A short sensor housing of about 18 kg stands upright on a sled's deck between four M10 threaded rods, and one plate a year is needed to hold its top down and stop it from shifting or turning. Measured from the housing's axis, the rods stand at 78 mm radius, at 25, 155, 205 and 335 degrees, with nuts above and below the plate. The housing's steel cap is 128 mm across, and a 2 mm chamfer leaves its flat top 124 mm across; four screw heads, 10 mm wide and 6 high, stand on it at 53 mm radius at 45, 135, 225 and 315 degrees, and connectors with their hexagons fill the middle out to 42.2 mm radius. Expect twice the weight in a swell, and constant salt water.

The plate presses on the housing's top between the connectors and the rim. An 88 mm hole clears the connectors by 1.8 mm, so leads can stay plugged in.

The screw heads do the locating. Two crossed slots, 12 mm wide, end around the four heads with 1 mm to spare on each side, so the housing can neither slide nor turn further than that. At 10 mm thick the plate stands higher than the 6 mm heads and rests on the cap itself.

The outside is a 184 mm circle. It leaves 8.5 mm beyond each 11 mm rod hole and gives every nut a full seat. All of it is one flat outline, laser-cut from 6061-T6, with no machining after. Tumbling breaks the edges, and paint separates the plate from the steel cap.

The part in CadQuery (millimetres):

```python
"""Head plate."""

import math
import cadquery as cq

MIDDLE_SCREW_R = 53
STAND_D = 184
HEAD_PLATE_T = 10
HEAD_PLATE_BORE = 88
HEAD_ROOM = 12
CAGE_ROD_R = 78
CAGE_ROD_ANGLES = (25, 155, 205, 335)
CLEARANCE = {2: 2.4, 3: 3.4, 4: 4.5, 5: 5.5, 6: 6.6, 8: 9, 10: 11, 12: 13, 16: 17.5}


def sin(degrees):
    return math.sin(math.radians(degrees))


def cos(degrees):
    return math.cos(math.radians(degrees))


def polar(r, angle):
    return r * cos(angle), r * sin(angle)


CAGE_RODS = [polar(CAGE_ROD_R, angle) for angle in CAGE_ROD_ANGLES]

thickness = HEAD_PLATE_T

plate = (
    cq.Workplane("XY")
    .circle(STAND_D / 2)
    .circle(HEAD_PLATE_BORE / 2)
    .extrude(thickness)
    .pushPoints(CAGE_RODS)
    .circle(CLEARANCE[10] / 2)
    .cutBlind(thickness)
)
for turn in (45, -45):
    slot = cq.Workplane("XY").slot2D(2 * MIDDLE_SCREW_R + HEAD_ROOM, HEAD_ROOM, turn).extrude(thickness)
    plate = plate.cut(slot)

result = plate
```
